Please design the lower half of the box for a crane limit switch, 12,000 a year. Heights are from the bracket's face.

- Bracket: four M4 screws from below on a 48 mm square, entering 4 to 6 mm. They share a tilting moment of 1.5 N m.
- Cover: 75 mm square with R5 corners, meeting you at 31.1. Four M4 screws on a 63 mm square reach 8 mm below that joint. Its groove, 1.6 wide and 3 deep, holds a 2 mm seal that wants 20 % squeeze. The groove's centreline runs 1.8 in from the outside and rounds each screw at 4.7 radius. A notch 3 wide and 1.4 high sits inside the back rim at x = -21.
- Cable: M20 gland through the back wall at 17. Its locknut, 24 across flats and 3.5 thick, must hold itself.
- Inside: the switch hangs down to 8.5, with 250 V leads on the floor.

Rain, dust, IP65, no earth.

With no earth, the box itself has to insulate, so it is moulded in flame-retardant PC-ABS with 2.5 mm walls and 0.6° of draft.

The bracket's screws enter brass inserts in four feet. Those holes are blind and 6.7 mm deep, so a screw that enters 6 mm neither bottoms nor opens the box. The bosses end at 8.4 mm, below the switch.

A tongue 1.2 mm wide and 1.4 mm high follows the groove. It leaves the 2 mm seal 1.6 mm, the 20 % asked for. The cover's inserts stand outside that line, so their corner posts can be cored from below without a leak.

Behind the cable hole, which a slide in the mould forms, a half hexagon 24.2 mm across flats takes the locknut from above and stops it turning. A nib on the back rim enters the cover's notch, so the cover fits one way only.

The model, in CadQuery:

```python
"""Base."""

import math
import cadquery as cq

BOX, BOX_R = 75, 5  # across the front; the same in depth
FOOT_D, FOOT_H, FOOT_PITCH = 10, 1.7, 48
BASE_H, BASE_EDGE_R = 29.4, 1
DRAFT = 0.6  # degrees, on the deep moulded walls
WALL, THIN_WALL, RIB, ROOT_R = 2.5, 2, 1.5, 0.7
PLAY, SLIDING_PLAY, LEAD_IN = 0.1, 0.15, 0.3  # a side round the locknut's flats; a side along its thickness; the key's middle in from the wall, and the cradle's cores in from each side of the locknut's slot
POST_PITCH, POST_R, RIM_R = 63, 2.9, 4.6  # cover screws; the rim runs inside them
LIP = 1
GROOVE_W = 1.6
TONGUE_W, TONGUE_H = 1.2, 1.4  # on the base's rim
KEY_X, KEY_W, KEY_H = -21, 3, 1.2  # a nib on the back rim lets the cover on one way only
INSERT_MOUTH = 5.7
INSERT_L, FOOT_INSERT_L, INSERT_ROOM = 8, 5.7, 1  # in the posts; in the feet; the feet's holes are so much deeper
FOOT_BOSS_D, FOOT_BOSS_TOP = 11, 8.4  # blind: the crane's M4 screws come from below, enter 4 to 6 and stay outside the seal
POST_CORE, POST_CORE_R = 6.6, 2.6  # the corner posts are cored from below
ENTRY_D, ENTRY_Z = 20.5, 17  # for an M20 x 1.5 gland to EN 62444
GLAND_AF = 24
LOCKNUT_T = 3.5
CRADLE_W, CRADLE_T, CRADLE_TOP = 34, 5.5, 16  # half a hexagon holds the locknut while the gland is screwed in
SLOPE = math.tan(math.radians(DRAFT))
SPLIT_Z = FOOT_H + BASE_H
SEAL_LINE = LIP + GROOVE_W / 2
WALL_Y = BOX / 2 - (SPLIT_Z - ENTRY_Z) * SLOPE


def up(z):
    return cq.Workplane("XY", origin=(0, 0, z))


def down(z):
    return cq.Workplane(cq.Plane((0, 0, z), (1, 0, 0), (0, 0, -1)))


def square_pattern(pitch):
    return [(x * pitch / 2, y * pitch / 2) for x in (-1, 1) for y in (-1, 1)]


def rounded_rects(points, width, height, radius):
    return cq.Sketch().push(points).rect(width, height).reset().vertices().fillet(radius)


def rim_outline(inset, z):
    """A line along the box's rim, so far in from the outside. It passes inside the four cover screws."""
    side, notch = BOX / 2 - inset, POST_PITCH / 2 - POST_R - inset
    # Centres of the outer corners' arcs, and of the posts
    far, near, post = BOX / 2 - RIM_R, POST_PITCH / 2 - POST_R - RIM_R, POST_PITCH / 2
    outline = up(z).moveTo(side, -near)
    for c, s in ((1, 0), (0, 1), (-1, 0), (0, -1)):
        for (x1, y1), (x2, y2) in (
            ((side, near), (far, notch)),
            ((post, notch), (notch, post)),
            ((notch, far), (near, side)),
        ):
            outline = outline.lineTo(x1 * c - y1 * s, x1 * s + y1 * c).tangentArcPoint(
                (x2 * c - y2 * s, x2 * s + y2 * c), relative=False
            )
    return outline.close()


def entry_plane(depth):
    """Parallel to the back wall at the cable entry, so far in from its outside, looking into the box."""
    return cq.Workplane(cq.Plane((0, WALL_Y, ENTRY_Z), (1, 0, 0), (0, -1, SLOPE))).workplane(offset=depth)


floor, nut_room = FOOT_H + WALL, LOCKNUT_T + 2 * SLIDING_PLAY

base = (
    down(SPLIT_Z)
    .placeSketch(rounded_rects([(0, 0)], BOX, BOX, BOX_R))
    .extrude(BASE_H, taper=DRAFT)
    .faces("<Z")
    .edges()
    .fillet(BASE_EDGE_R)
)

# The inside narrows towards the floor
cavity = cq.Solid.makeLoft(
    [
        rim_outline(WALL, SPLIT_Z).val(),
        rim_outline(WALL + (SPLIT_Z - floor) * SLOPE, floor).val(),
    ],
    True,
)
base = base.cut(cq.Workplane(obj=cavity).faces("<Z").edges().fillet(ROOT_R))

tongue = (
    rim_outline(SEAL_LINE - TONGUE_W / 2, SPLIT_Z)
    .extrude(TONGUE_H)
    .cut(rim_outline(SEAL_LINE + TONGUE_W / 2, SPLIT_Z).extrude(TONGUE_H))
)
base = base.union(tongue)

# Key for the cover
base = base.union(
    up(floor)
    .pushPoints([(KEY_X, BOX / 2 - WALL - LEAD_IN)])
    .rect(KEY_W, WALL)
    .extrude(SPLIT_Z + KEY_H - floor, taper=DRAFT)
)

# Feet
feet = square_pattern(FOOT_PITCH)
base = (
    base.union(down(FOOT_H).pushPoints(feet).circle(FOOT_D / 2).extrude(FOOT_H))
    .union(up(floor).pushPoints(feet).circle(FOOT_BOSS_D / 2).extrude(FOOT_BOSS_TOP - floor, taper=DRAFT))
    .cut(up(0).pushPoints(feet).circle(INSERT_MOUTH / 2).extrude(FOOT_INSERT_L + INSERT_ROOM, taper=DRAFT))
)

# Corner posts; the inserts' holes run on into the cores
posts = square_pattern(POST_PITCH)
base = base.cut(
    up(FOOT_H)
    .placeSketch(rounded_rects(posts, POST_CORE, POST_CORE, POST_CORE_R))
    .extrude(BASE_H - INSERT_L - RIB, taper=DRAFT)
).cut(
    down(SPLIT_Z).pushPoints(posts).circle(INSERT_MOUTH / 2).extrude(INSERT_L + 2 * RIB, taper=DRAFT)
)

# The cable entry at the back, and the cradle that the locknut drops into, cored from below
cradle_y = WALL_Y - WALL - CRADLE_T / 2 + LIP / 2
flats_to_corners = 1 / math.cos(math.pi / 6)
base = (
    base.union(
        up(floor)
        .placeSketch(rounded_rects([(0, cradle_y)], CRADLE_W, CRADLE_T + LIP, ROOT_R))
        .extrude(CRADLE_TOP - floor, taper=DRAFT)
    )
    .cut(entry_plane(WALL).polygon(6, (GLAND_AF + 2 * PLAY) * flats_to_corners).extrude(nut_room))
    .cut(
        cq.Workplane("XZ", origin=(0, BOX / 2, ENTRY_Z))
        .circle(ENTRY_D / 2)
        .extrude(LIP + WALL + CRADLE_T)
    )
)

core_y = WALL_Y - WALL - nut_room / 2
cores = (
    up(FOOT_H)
    .placeSketch(
        rounded_rects(
            [(-GLAND_AF / 2, core_y), (GLAND_AF / 2, core_y)],
            CRADLE_W - GLAND_AF - 2 * THIN_WALL,
            nut_room - 2 * LEAD_IN,
            ROOT_R,
        )
    )
    .extrude(CRADLE_TOP - 2 * THIN_WALL - FOOT_H, taper=DRAFT)
    .cut(entry_plane(0).polygon(6, (GLAND_AF + 2 * THIN_WALL) * flats_to_corners).extrude(WALL + CRADLE_T))
)

result = base.cut(cores)
```
